This cross frame ties the wing's carrying plates to a drone's fuselage. Datum: floor, centre line, rotor centre (y runs to the nose); frame at y -56.
- Fuselage skin: 238 wide outside, z 93 to 368, wall 1.2, with a 25 x 0.4 tape along the keel inside.
- Two side plates, 3 thick, at x ±68, from z 268 to 341, are lowered in from above and run on past the frame.
- A battery tray from the front (with a tab 60 wide) and a payload floor from the rear (138 wide) both need support at z 150.
- Battery leads pass at x ±60, z 251, and the airspeed sensor's lead, 2.5 thick, at x -44, z 288.
- The cover's rim rests at z 337.
- Load: at 3.5 g up to 309 N comes in through each side plate.
- Quantity: 100 a year.

The frame has to join crossing plates, so I cut it from 3 mm plywood by laser and halve the joints. Slots 3.3 wide run from z 285 up to the open top edge. The side plates, slotted from below, drop in and lock both parts square.

Glue carries the load in these joints. Each has about 2 x 3 x (52 + 17) = 414 mm² of face, so 309 N gives 0.75 MPa.

The main window is 148 wide, from z 150 to 262. Its sill takes the tray's tab and the payload floor at one level, and battery leads pass under its top. The wood outside this window stays whole. No lead runs there, because the motor leads turn out to the wings behind this frame, and a round hole of 26 at x ±90 would leave a neck of only about 3.4 mm beside the window.

Two more windows save weight, and the upper one passes the airspeed sensor's lead. The top is cut level at z 337 for the cover's rim.

CAD program (CadQuery, mm):

```python
"""Main frame, drawn flat as (x, z): the program's y is the height above the floor, and its z = 0 is the middle of the thickness, at the drone's y -56."""

import math
import cadquery as cq

BOND = 0.15  # glue line
SLIP = 0.3  # play of a slot or socket that is printed, formed or cut by laser
PLY = 3
FUSELAGE = (
    (-1215, 37, 263, 337, 2), (-1160, 37, 263, 337, 2), (-1050, 44, 252, 340, 2.2), (-880, 55, 229, 343, 2.4),
    (-700, 74, 196, 347, 2.4), (-550, 93, 160, 353, 2.4), (-400, 109, 124, 359, 2.4), (-250, 117, 102, 363, 2.4),
    (-100, 119, 94, 367, 2.4), (50, 119, 92, 369, 2.4), (200, 117, 94, 363, 2.4), (350, 109, 100, 343, 2.4),
    (470, 96, 111, 312, 2.4), (560, 77, 127, 277, 2.3), (610, 57, 145, 250, 2.2), (638, 35, 164, 227, 2.1),
    (649, 18, 179, 212, 2), (652, 9, 187, 205, 2))
HULL_WALL = 1.2
LINING = HULL_WALL + BOND  # depth of all that is bonded inside the fuselage
COVER_EDGE = ((-620, 305), (-350, 305), (-130, 344), (50, 344), (160, 305), (230, 305))  # y, z: it steps over the wing
RIM_LAP = 7
HULL_TAPE = (25, 0.4)  # glass tape laps the seams from inside: width, thickness
MAIN_FRAME = -56
FLOOR_Z = 150
BAY_HALF = 80
SIDE_X = 68
SIDE_LAP = 285


def about(middle, width):
    return middle - width / 2, middle + width / 2


def blend(rows, at):
    """The sizes between two rows, on smooth curves that never overshoot them."""
    rates = [[(v - u) / (b[0] - a[0]) for u, v in zip(a[1:], b[1:])] for a, b in zip(rows, rows[1:])]
    slopes = [rates[0], *([2 * p * q / (p + q) if p * q > 0 else 0 for p, q in zip(a, b)] for a, b in zip(rates, rates[1:])), rates[-1]]
    k = max([0] + [i for i, row in enumerate(rows[:-1]) if row[0] <= at])
    h = rows[k + 1][0] - rows[k][0]
    t = (at - rows[k][0]) / h
    return [(1 + 2 * t) * (1 - t) ** 2 * a + t * (1 - t) ** 2 * h * p + t * t * (3 - 2 * t) * b + t * t * (t - 1) * h * q
            for a, b, p, q in zip(rows[k][1:], rows[k + 1][1:], slopes[k], slopes[k + 1])]


def level(x, y, z):
    half, low, high, full = blend(FUSELAGE, y)
    return (abs(x / half) ** full + abs((2 * z - low - high) / (high - low)) ** full) ** (1 / full)


def normal(p):
    steps = (cq.Vector(0.05, 0, 0), cq.Vector(0, 0.05, 0), cq.Vector(0, 0, 0.05))
    return cq.Vector(*(level(*(p + e).toTuple()) - level(*(p - e).toTuple()) for e in steps)).normalized()


def point(y, angle, depth=0):
    """Angle runs from -90 at the keel to 90 at the spine. Depth is measured inward from the skin."""
    half, low, high, full = blend(FUSELAGE, y)
    c, s = math.cos(math.radians(angle)), math.sin(math.radians(angle))
    r = (abs(c) ** full + abs(s) ** full) ** (-1 / full)
    skin = cq.Vector(half * r * c, y, (low + high) / 2 + (high - low) / 2 * r * s)
    out = normal(skin)
    return skin - cq.Vector(out.x, 0, out.z) * (depth / (1 - out.y ** 2))


def off_seam(y, x, depth=0):
    """The angle above the widest line at which the section has narrowed to x."""
    low, high = 0, 90
    for _ in range(20):
        middle = (low + high) / 2
        low, high = (low, middle) if point(y, middle, depth).x < x else (middle, high)
    return low


def frame_outline(y):
    """The right half of what fits inside the fuselage at both faces of a frame, as points (x, z)."""
    middle = cq.Vector(0, y, sum(blend(FUSELAGE, y)[1:3]) / 2)
    points = []
    for k in range(21):
        pair = [point(face, -90 + 9 * k, LINING) for face in about(y, PLY)]
        p = min(pair, key=lambda p: (p - middle).Length)
        points.append((p.x if 0 < k < 20 else 0, p.z))
    return points


def tape_flat(y):
    """The height at which a frame is cut off to clear the keel seam's tape."""
    depth = LINING + HULL_TAPE[1]
    return max(point(face, -off_seam(face, HULL_TAPE[0] / 2, HULL_WALL), depth).z for face in about(y, PLY))


def rim_foot(y):
    """The height at which a frame carries the cover's rim."""
    return min(blend(COVER_EDGE, face)[0] for face in about(y, PLY)) - RIM_LAP - 0.05


windows = [(BAY_HALF - 6, FLOOR_Z, 262, 4), (52, 276, 322, 16), (50, 110, 138, 13)]
bottom = tape_flat(MAIN_FRAME)
top = rim_foot(MAIN_FRAME)
slots = (SIDE_LAP, 345)

right = frame_outline(MAIN_FRAME)
left = [(-x, z) for x, z in reversed(right)]
parameters = list(range(len(right)))

frame = (
    cq.Workplane("XY")
    .spline(right, parameters=parameters)
    .spline(left, parameters=parameters)
    .wire()
    .extrude(PLY / 2, both=True)
)
frame = frame.intersect(
    cq.Workplane("XY", origin=(0, (bottom + top) / 2, 0)).box(300, top - bottom, 2 * PLY)
)

for half, sill, lintel, radius in windows:
    frame = frame.cut(
        cq.Workplane("XY", origin=(0, (sill + lintel) / 2, 0))
        .box(2 * half, lintel - sill, 2 * PLY)
        .edges("|Z")
        .fillet(radius)
    )

frame = frame.cut(
    cq.Workplane("XY")
    .pushPoints([(x, sum(slots) / 2) for x in (SIDE_X, -SIDE_X)])
    .box(PLY + SLIP, slots[1] - slots[0], 2 * PLY)
)

result = frame
```
